A plate with the turret's motor and belts hangs below the deck beams at four points. At each point a distance piece sits between beam and plate; that is your job, four a year.

With heights from the floor, the beam's underside is at 334.6 and the plate's top at 302.35. One M5 bolt runs down through beam, distance piece and plate, and is pulled tight to about 5 kN. The beam is a tube 25.4 mm square with 1.6 mm walls; at each bolt an aluminium sleeve, 10 mm outside and 6 mm inside, stands on its lower wall and carries the bolt's load down from the deck plate, so that the tube isn't crushed. The plate's lobe round the bolt has a radius of 9 mm, and the part should stay within it. The pinion pushes the plate sideways with about 100 N, in either direction. Belt centres depend on the plate hanging level and not settling in the course of a season.

What matters here is a stack that stays tight. A plastic sleeve would creep under 5 kN and let the plate drop, so it is aluminium.

The length is 334.6 − 302.35 = 32.25 mm. Turning and parting from bar gives square ends and four equal lengths, which keeps the plate level.

The bore is 5.3 mm, to clear the bolt. With a 10 mm outside the section is 56 mm², and 5 kN presses it to about 90 MPa, well under the yield of 6061-T6. It also stays well inside the plate's lobe. The 100 N sideways is carried by friction at the clamped faces, so no spigots are needed. The pieces are anodised black.

The part in CadQuery (millimetres):

```python
"""Turret hanger; z = 0 is its lower end, on the plate's top."""

import cadquery as cq

TUBE = 25.4
PLATE = 6.35
CLEAR_M5 = 5.3
BEAM_TOP = 360
TURRET_PLATE_Z = 296


def ring(bore, d, length):
    return cq.Workplane("XY").circle(d / 2).circle(bore / 2).extrude(length)


def make_turret_hanger():
    return ring(CLEAR_M5, 10, BEAM_TOP - TUBE - TURRET_PLATE_Z - PLATE)


result = make_turret_hanger()
```
